Forty times a year we need the fixed toothed member that an upright pinion climbs along to move a column 40 mm to either side of the carriage's middle. The pinion is module 2, 20° pressure angle, 18 teeth and 16 mm wide, with its axis 18 mm from the pitch line, and it pushes with up to 990 N. The member lies on a seat 180 mm long, whose shoulder stands 18 mm behind the pitch line and is 6 high. Measured from mid-length, the seat has through holes for M5 screws at ±46 and ±78 and for 4 mm dowels at ±62, all 10.5 behind the line. A moving plate passes 19 mm above the seat. The air is dry and carries lint.

Tooth load and wear call for steel: C45, sawn from flat bar, drilled and reamed, then cut with module 2 teeth and zinc plated.

The body is 16 mm high, the pinion's full width, and 20 mm deep from tooth tip to back, so it rests against the shoulder. With 990 N at the tip of a single tooth, 4.5 mm high and 4.9 thick at its root, bending is 6 × 990 × 4.5 / (16 × 4.9²) = 70 MPa, far below the steel's yield.

Only 3 mm remain between the rack's top and the moving plate, less than the 5 mm head of an M5 screw. The four heads are therefore sunk 5.4 mm. Their 9.5 mm counterbores stay 3.2 mm behind the tooth roots. Two reamed 4 mm holes fix the position lengthwise. The rack is as long as its seat, 180 mm.

The part in CadQuery (millimetres):

```python
"""Shift rack."""

import math
import cadquery as cq

CLEARANCE = {3: 3.4, 4: 4.5, 5: 5.5, 6: 6.6, 8: 9.0}
COUNTERBORE = {3: 6.0, 4: 8.0, 5: 9.5, 6: 11.0, 8: 14.0}
SUNK = {3: 3.2, 4: 4.4, 5: 5.4, 6: 6.4, 8: 8.5}  # depth of a counterbore
LEAD_IN = 0.5
MODULE = 2
PRESSURE_ANGLE = 20
BACKLASH = 0.08
TOOTH_PITCH = math.pi * MODULE
RACK_W = 20
RACK_HOLE_Y = -10.5  # behind the pitch line
CARRIAGE_W = 180
SHIFT_RACK_H = 16
SHIFT_RACK_SCREWS, SHIFT_RACK_DOWELS = (-78, -46, 46, 78), (-62, 62)


def rack_body(length, height):
    """Module 2 teeth toward +y, pitch line on the x axis, a tooth in the middle."""
    slope, half = math.tan(math.radians(PRESSURE_ANGLE)), (TOOTH_PITCH / 2 + BACKLASH) / 2
    root, tip = half - 1.25 * MODULE * slope, half + MODULE * slope
    gap = (
        cq.Workplane("XY")
        .polyline([(-root, -1.25 * MODULE), (root, -1.25 * MODULE), (tip, MODULE), (-tip, MODULE)])
        .close()
        .extrude(height)
        .val()
    )
    gaps = (
        cq.Workplane("XY")
        .rarray(TOOTH_PITCH, 1, 2 * math.ceil(length / 2 / TOOTH_PITCH - 0.01), 1)
        .eachpoint(lambda loc: gap.moved(loc))
    )
    return (
        cq.Workplane("XY")
        .center(0, MODULE - RACK_W / 2)
        .rect(length, RACK_W)
        .extrude(height)
        .cut(gaps)
    )


result = (
    rack_body(CARRIAGE_W, SHIFT_RACK_H)
    .copyWorkplane(cq.Workplane("XY", origin=(0, 0, SHIFT_RACK_H)))
    .pushPoints([(x, RACK_HOLE_Y) for x in SHIFT_RACK_SCREWS])
    .cboreHole(CLEARANCE[5], COUNTERBORE[5], SUNK[5])
    .copyWorkplane(cq.Workplane("XY", origin=(0, 0, SHIFT_RACK_H)))
    .pushPoints([(x, RACK_HOLE_Y) for x in SHIFT_RACK_DOWELS])
    .cskHole(4, 4 + 2 * LEAD_IN, 90)
)
```
